- Job: a level, round foot support outside the four legs of a bar stool. It also stops the legs spreading.
- Datum: the stool's vertical axis. The ring's centre line has a radius of 207 mm.
- Legs stand at every quarter turn. On each, a saddle hollowed for 25.4 mm round tube carries the ring from below and inside.
- An M6 screw goes through ring, saddle and leg at each leg, in the radial plane, its outer end tilted 6° up.
- Each screw head sits on a 12 mm bush inside the ring. The bush stands on the inner wall, with an 8.3 mm pilot, 1.3 mm long, entering that wall. Two 4.3 mm keys beside the head, 12.5 mm apart along the ring, enter the outer wall.
- Load: 900 N down anywhere.
- Shoes, grit and wet cloths.
- 2,000 complete rings a year.

Between two legs the ring spans 293 mm. Taken as a straight beam, 900 N in the middle gives 66 Nm; over the 636 mm³ of 25.4 x 1.5 mm tube that is 104 MPa, which suits S235.

The piece is half a ring, rolled to 207 mm, about eight tube diameters. Two equal halves are butt welded, dressed flush and chromed. The seams lie midway between legs, as far as they can be from the holes. That is also where a foot bends the ring most, so the welds must have full penetration.

Each half has two screw positions. The outer wall is opened to 12.5 mm for bush and head, with a 4.5 mm notch on either side for the keys. The inner wall has an 8.5 mm hole for the pilot. The notches are drilled before the large hole, while there is still metal to guide the drill. The holes also let the plating bath drain.

The part in CadQuery (millimetres):

```python
"""Footring. Half of the ring; the two are butt welded midway between the legs."""

from math import cos, radians, sin
import cadquery as cq

tube_d = 25.4
tube_r = tube_d / 2
leg_wall = 1.5
sunk_d = 12.5
notch_d = 4.5
pilot_hole = 8.5
leg_lean = 6
ring_r, ring_seam = 207, 45  # rolled as two halves, whose welds are dressed flush
leg_up = cq.Vector(-sin(radians(leg_lean)), 0, cos(radians(leg_lean)))
leg_out = cq.Vector(leg_up.z, 0, -leg_up.x)
ring_point = cq.Vector(ring_r, 0, 0)
ring_bolt = cq.Plane(origin=ring_point + leg_out * tube_r, xDir=leg_up * -1, normal=leg_out)

# A bush and its screw head, with y along the tube: notches, pilot hole, and the near wall opened.
notches = (
    cq.Workplane(ring_bolt)
    .pushPoints([(0, -sunk_d / 2), (0, sunk_d / 2)])
    .circle(notch_d / 2)
    .extrude(-tube_r)
)
pilot = cq.Workplane(ring_bolt).circle(pilot_hole / 2).extrude(-(tube_d + 4))
sunk = cq.Workplane(ring_bolt).circle(sunk_d / 2).extrude(-tube_r)

result = (
    cq.Workplane("XZ")
    .center(ring_r, 0)
    .circle(tube_r)
    .circle(tube_r - leg_wall)
    .revolve(180, (-ring_r, 0, 0), (-ring_r, 1, 0))
    .rotate((0, 0, 0), (0, 0, 1), ring_seam)
)
for turn in (90, 180):
    for tool in (notches, pilot, sunk):
        result = result.cut(tool.rotate((0, 0, 0), (0, 0, 1), turn), clean=False)
```
